A camera tower's plastic skin is a U, open at the front, that slides forward onto the tower's front plate. This part holds each front edge of the U, with no screws in view.

- Skin: ABS, 2.5 mm thick and 500 mm tall. Formed skins vary, so the part's place in the skin must be set at assembly.
- Pins: four steel dowels, 5 mm across, stand 9 mm out of the front plate's back, at 74 and 222 mm above and below mid-height. Their centre line is 6 mm inside the skin's inner face.
- The skin must slide off rearward for service and find the pins again blind.
- Load: with 200 N on top of the tower, about 76 N across each pin.
- One for each edge, 40 a year.

The skin itself is too thin and too variable to be drilled for the pins. A separate bar, bonded in place while it sits on them, takes up the variation. ABS bar suits this, as it bonds to the ABS skin.

The bar is 480 mm long, 12 mm wide and 10 mm deep. Its 10 × 480 mm side is glued to the skin. The four pins' 304 N over 4,800 mm² is only 0.06 MPa in the joint.

The holes lie in the middle of the 12 mm width, so the pins' centre line falls 6 mm from the skin. At 5.6 mm they give the 5 mm pins 0.3 mm all round, and a countersink at each mouth leads the pins in when the skin is pushed home. Sawing, drilling and countersinking are all the work it needs.

The part in CadQuery (millimetres):

```python
"""Shell rail. Bonded into the tower shell while it sits on its pins."""

import cadquery as cq

RAIL_SIZE = (10, 480, 12)
RAIL_PINS = (-222, -74, 74, 222)
RAIL_HOLE = 5.6

rail = (
    cq.Workplane("XY")
    .box(*RAIL_SIZE)
    .copyWorkplane(cq.Workplane("ZY", origin=(-RAIL_SIZE[0] / 2, 0, 0)))
    .pushPoints([(0, y) for y in RAIL_PINS])
    .cskHole(RAIL_HOLE, RAIL_HOLE + 2, 90)
)

result = rail
```
